This part joins a rear wheel's drive unit to the tube frame of a 337 kg loaded cart. We build 100 a year, the same for left and right.

Datum is the axle, with forward and up positive.
- Frame: an upright 30 mm tube from 98 to 128 mm forward that begins 20 mm below the axle, and a second one from 65 to 95 mm behind that begins 90 mm up. Their outer faces share one plane.
- Drive: a 114 mm disc, 8 mm thick, whose inner face lies in that plane. Its mounting flange sits directly outboard of the disc and takes four M8 at ±73, ±60.

The tyre's middle runs 86 mm outboard of the tubes. It carries 1.1 kN at rest and twice that over bumps, and the drive reacts up to 202 N m. Mud and spray are constant.

The drive's disc is 8 mm thick and its flange begins where the disc ends, so an 8 mm plate brings the flange flat onto its outer face. I cut it from S235, which welds straight to the tubes. Bare, it would rust in the mud and spray, so it is painted after welding.

A 114.6 mm hole lets the disc centre the drive with 0.3 mm all round. The four 9 mm holes lie 94.5 mm from the axle, so 202 N m puts only 202 / (4 × 0.0945) = 534 N on each bolt.

The plate reaches 128 mm forward, to the far edge of the front tube, and 115 mm back, past the rear one. Its top at 130 mm gives a 40 mm lap on the rear tube. That ties the plate at two places 193 mm apart, which resists the torque. The wheel's outward lever, 2.2 kN × 86 mm = 189 N m over bumps, tips the plate about a fore-and-aft line, so there the height of the laps counts: 150 mm on the front tube and 40 mm on the rear. Even if the front lap took it all, the twist would put 3 × 189,000 / (150 × 8²) = 59 N/mm² of shear in the plate, and S235 yields at about 135. The lower corners are rounded to 38 mm. Everything comes off the laser in one cut, and the plate is symmetrical through its thickness, so it serves both sides.

CAD program (CadQuery, mm):

```python
"""Rear wheel plate."""

import cadquery as cq

WHEELBASE = 750
AXLE_Y = WHEELBASE / 2
PLATE_T = 8
FLANGE_BOLTS = [(x, y) for x in (-73, 73) for y in (-60, 60)]
CAP_D = 114
TUBE = 30
BODY_Y = 277

reach = AXLE_Y - BODY_Y + TUBE

# Its origin is on the axle, and x points to the vehicle's middle.
result = (
    cq.Workplane("XY")
    .polyline([(-115, -92), (reach, -92), (reach, 130), (-115, 130)])
    .close()
    .extrude(PLATE_T)
    .edges("|Z and <Y")
    .fillet(38)
    .edges("|Z and >X and >Y")
    .fillet(4)
    .edges("|Z and <X and >Y")
    .fillet(20)
    .faces(">Z")
    .workplane(origin=(0, 0, 0))
    .hole(CAP_D + 0.6)
    .pushPoints(FLANGE_BOLTS)
    .hole(9)
)
```
